Cover a cleaning robot's left wheel and hold its swinging gearbox arm in the chassis. Datum: floor under the robot's centre; x rearward, y out to the left, z up, in mm.

- Arm: pivot at x −55, z 32, in open half-cradles; 28.4 collar at y 84.4, 8 journal at y 108.2. Body 29.2 high, y 86 to 106.9 with its bosses. It must stop when level and after falling 18°. Two horns, 4 thick along x, at y 86 to 90 and 102.8 to 104.6, rise to z 59 and tip rearward.
- Wheel: 64 × 15, centred at x 0, y 115; pushes up with 8.1 N.
- Spring: 7.5 across, 8.3 N, rear hook at x 4.4, y 88, z 55.
- Chassis: floor z 15; 5.8 bosses for 2.9 screws, tops z 22.2, at (−25, 79.3), (17, 79.3), (−45.3, 113.5).
- Switch: underside z 49.8, two 2 mm holes at x −40.6, y 99.75 and 106.25.
- Sensor board: underside z 53, 2.4 screw hole (−65, 101.5), 2.1 hole (−68.3, 105.5).
- Ceiling: z 69.

Dusty, indoors; 100,000 a year.

One ABS moulding does all these jobs, with 1.8 mm walls and everything drawn up or down so that the mould needs no slides.

A low box covers the arm and a 34 mm radius arch covers the wheel, 2 mm clear of the tyre. The arch tops out at z 67.8, under the ceiling. Arched notches in the two side walls close over the collar and journal, turning the chassis's half-cradles into bearings.

The horns pass through a slot in the roof. The slot's rear end, at x −47.1, stops them at 18° of drop. A short rib under the roof stops the arm when level. It stands right above the axle, so it bears 8.1 N less the spring's 3.5 N at the tyre, or 4.6 N.

The spring hooks round a post under a small nib, and a window below the nib lets the mould form it. Two pegs locate the switch, which is glued down. A raised pad with a peg and a screw hole carries the board. Three hollow ears fit over the chassis bosses.

The part in build123d (millimetres):

```python
"""Left wheel housing. Here y runs to the right, so the finished part lies at negative y: the brief's y 115 is -115."""

import math
from build123d import *

WALL = 2
DRAFT = 1
RIB_DRAFT, CORE_DRAFT = 0.6, 0.55
CLEAR = 3.2
BOSS = 5.8
SMALL_PILOT = 1.75
SMALL_BOSS = 4.6
BOARD_T = 1.6
BELLY = 13  # underside of the chassis
BED = BELLY + WALL
DECK_Z = 71  # under lid and panel
CEILING = DECK_Z - WALL
SWITCH_L = 6.5
SWITCH_PEGS = 6.5
PEG_D = 1.9
WHEEL_D = 64
AXLE_Z = WHEEL_D / 2
MODULE = 0.5
PINION_TEETH, WHEEL_GEAR_TEETH, AXLE_TEETH = 10, (38, 16), 48
FIRST_CENTRE = MODULE * (PINION_TEETH + WHEEL_GEAR_TEETH[0]) / 2
GEAR_S = [FIRST_CENTRE + k * MODULE * sum(WHEEL_GEAR_TEETH) / 2 for k in range(3)]
ARM_L = GEAR_S[-1] + MODULE * (WHEEL_GEAR_TEETH[1] + AXLE_TEETH) / 2
ARM_Y, ARM_R, ARM_WALL, ARM_DEPTH, DROP = 86, 14.6, 1.8, 16.8, 18
COLLAR_D = 28.4
PIVOT_D = 8
HORN_T = 4
HORN_NOTCH = 1
ARM_SPRING_Y = 88
ARM_SPRING_Z = 55
ARM_SPRING_L = 60.4
SPRING_POST_L = 4.4
ARM_SPRING_X = -ARM_L - HORN_T / 2 + HORN_NOTCH
HOOK_X = ARM_SPRING_X + ARM_SPRING_L
HOUSING_Y, HOUSING_WALL, HOUSING_Z = (85.3, 107.5, 125), 1.8, 48  # inner faces
ROOF_Z = HOUSING_Z + HOUSING_WALL
HOUSING_SCREWS, HOUSING_EAR_Z = [(-25, 79.3), (17, 79.3), (-45.3, 113.5)], 24
DROP_SWITCH_X, DROP_SWITCH_Y = -45.1, 103
WALL_SENSOR_AT, WALL_SENSOR_Z, WALL_SENSOR_TURN, WALL_SENSOR_PEG = (-65, 101.5), 53, 130, 5.2
SIDES = (-1, 1)  # left, right
CUT, COMMON = Mode.SUBTRACT, Mode.INTERSECT


def slope(angle):
    return math.tan(math.radians(angle))


def rect(x0, x1, y0, y1, corner=0):
    return outline([(x0, y0), (x1, y0), (x1, y1), (x0, y1)], corner)


def oblong(length, width, corner=0, at=(0, 0)):
    return rect(at[0] - length / 2, at[0] + length / 2, at[1] - width / 2, at[1] + width / 2, corner)


def outline(points, corner=0, grow=0):
    area = sum(x0 * y1 - x1 * y0 for (x0, y0), (x1, y1) in zip(points, points[1:] + points[:1]))
    with BuildSketch() as sketch:
        Polygon(*(points if area > 0 else points[::-1]), align=None)
        if corner:
            fillet(sketch.vertices(), corner)
        if grow:
            offset(amount=grow)
    return sketch.sketch


def stadium(length, width, at=(0, 0), turn=0):
    with BuildSketch() as sketch, Locations(at):
        SlotOverall(length, width, rotation=turn)
    return sketch.sketch


def prism(sketch, z0, z1, draft=DRAFT):
    """The sketch at z0, extruded to z1 and narrowing that way by the draft."""
    with BuildPart() as feature:
        extrude([face if face.normal_at().Z > 0 else -face for face in sketch.faces()], abs(z1 - z0), taper=draft)
        if z1 < z0:
            mirror(about=Plane.XY, mode=Mode.REPLACE)
    return Pos(0, 0, z0) * feature.part


def along_y(sketch, y0, y1, draft=0):
    """A sketch in x and z, extruded along y."""
    return Plane.XZ * prism(sketch, -y0, -y1, draft)


def turned(profile, at=(0, 0)):
    """A profile of radii and heights, revolved about an upright axis."""
    with BuildPart() as feature:
        with BuildSketch(Plane.XZ):
            Polygon(*profile, align=None)
        revolve(axis=Axis.Z)
    return Pos(*at) * feature.part


def posts(points, diameter, z0, z1, draft=RIB_DRAFT, lead=0):
    """Bosses or core pins from z0 to z1, with a lead-in chamfer at z1."""
    way, tip = math.copysign(1, z1 - z0), diameter / 2 - abs(z1 - z0) * slope(draft)
    end = [(tip + lead * slope(draft), z1 - way * lead), (tip - lead, z1)] if lead else [(tip, z1)]
    post = turned([(0, z0), (diameter / 2, z0), *end, (0, z1)])
    return [Pos(*point) * post for point in points]


def bores(points, diameter, z0, z1, lead=0.3, draft=0):
    """Holes that open at z0 with a lead-in chamfer."""
    way = math.copysign(1, z1 - z0)
    bore = turned([(0, z0), (diameter / 2 + lead, z0), (diameter / 2, z0 + way * lead), (diameter / 2 - abs(z1 - z0) * slope(draft), z1), (0, z1)])
    return [Pos(*point) * bore for point in points]


def pilots(points, diameter, z0, z1):
    """Cored holes for thread-forming screws."""
    return bores(points, diameter + 0.05, z0, z1, 0.25, CORE_DRAFT)


WALL_SENSORS = {side: Location((WALL_SENSOR_AT[0], side * WALL_SENSOR_AT[1], WALL_SENSOR_Z), (0, 0, side * WALL_SENSOR_TURN)) for side in SIDES}


def switch_pegs(x, y):
    return [(x + SWITCH_L - 2, y + side * SWITCH_PEGS / 2) for side in SIDES]


def housing_room(grow):
    """The room for the right arm and wheel, or a face so far outside it."""
    inboard, outboard, wheel = HOUSING_Y
    with BuildPart() as room:
        with BuildSketch(Plane.XZ.offset(-100), mode=Mode.PRIVATE) as arch:
            with BuildLine():
                ends = [(side * (WHEEL_D / 2 + 2 + grow), AXLE_Z + 4) for side in SIDES]
                Polyline(ends[0], (-37 - grow, BED), (37 + grow, BED), ends[1])
                ThreePointArc(ends[1], (0, AXLE_Z + WHEEL_D / 2 + 2 + grow), ends[0])
            make_face()
        extrude(arch.sketch, 40, dir=(0, 1, 0))
        add(prism(rect(-45, 45, outboard - 2.4 - grow, wheel + grow), BED, CEILING, RIB_DRAFT), mode=COMMON)
        add(prism(rect(-ARM_L - ARM_R - 1 - grow, 23 + grow, inboard - grow, outboard + grow, 1 + grow), BED, HOUSING_Z + grow, RIB_DRAFT))
    return room.part


def pivot_notches():
    inboard, outboard, _ = HOUSING_Y
    notches = []
    for diameter, y0, y1 in ((COLLAR_D + 0.2, inboard - 3, inboard + 1), (PIVOT_D + 0.2, outboard - 1, outboard + 2)):
        left, right = -ARM_L - diameter / 2, -ARM_L + diameter / 2
        with BuildSketch() as arch:
            with BuildLine():
                Polyline((left, AXLE_Z), (left - 0.2, BED), (right + 0.2, BED), (right, AXLE_Z))
                ThreePointArc((right, AXLE_Z), (-ARM_L, AXLE_Z + diameter / 2), (left, AXLE_Z))
            make_face()
        notches.append(along_y(arch.sketch, y0, y1))
    return notches


def make_right_wheel_housing():
    inboard = HOUSING_Y[0]
    ear, hook = HOUSING_EAR_Z - HOUSING_WALL, HOOK_X
    stop = -ARM_L + HORN_T / 2 / math.cos(math.radians(DROP)) + (ROOF_Z - AXLE_Z) * slope(DROP)
    with BuildPart() as housing:
        add([housing_room(HOUSING_WALL), *posts(HOUSING_SCREWS, BOSS + 3.8, BED, HOUSING_EAR_Z, DRAFT)])
        add([housing_room(0), *posts(HOUSING_SCREWS, BOSS + 0.3, BED, ear), *posts(HOUSING_SCREWS, CLEAR, ear, HOUSING_EAR_Z, 0)], mode=CUT)
        # Notches over the pivot, and the slot whose end limits the drop
        add(pivot_notches(), mode=CUT)
        add(prism(rect(-ARM_L - HORN_T / 2 - 0.6, stop, inboard + 0.4, ARM_Y + ARM_DEPTH + ARM_WALL + 1), HOUSING_Z, ROOF_Z, 0), mode=CUT)
        # Upper stop, hook for the spring over its window, and pegs for the drop switch
        add(prism(oblong(WALL, 6, at=(0, ARM_Y + ARM_DEPTH)), HOUSING_Z, AXLE_Z + ARM_R))
        add(prism(rect(hook - SPRING_POST_L, hook, ARM_SPRING_Y - 1.8, ARM_SPRING_Y + 1.8), ROOF_Z, ARM_SPRING_Z + 3, RIB_DRAFT))
        add(prism(rect(hook - 1, hook + 1.6, ARM_SPRING_Y - 1.6, ARM_SPRING_Y + 1.6), ARM_SPRING_Z + 1.2, ARM_SPRING_Z + 3, 0))
        add(prism(rect(hook, hook + 2, ARM_SPRING_Y - 2, ARM_SPRING_Y + 2), HOUSING_Z, ROOF_Z, 0), mode=CUT)
        add(posts(switch_pegs(DROP_SWITCH_X, DROP_SWITCH_Y), PEG_D, ROOF_Z, ROOF_Z + 5, 0, 0.3))
        # Pad, peg and screw hole for the wall sensor's board
        pad = prism(stadium(WALL_SENSOR_PEG + SMALL_BOSS, SMALL_BOSS, (WALL_SENSOR_PEG / 2, 0)), ROOF_Z - WALL_SENSOR_Z, 0)
        add([WALL_SENSORS[1] * feature for feature in (pad, *posts([(WALL_SENSOR_PEG, 0)], PEG_D, 0, BOARD_T + 0.6, 0, 0.3))])
        add(pilots([WALL_SENSOR_AT], SMALL_PILOT, WALL_SENSOR_Z, HOUSING_Z), mode=CUT)
    return housing.part


piece = make_right_wheel_housing()

with BuildPart() as twin:
    add(piece)
    mirror(about=Plane.XZ, mode=Mode.REPLACE)

result = twin.part
```
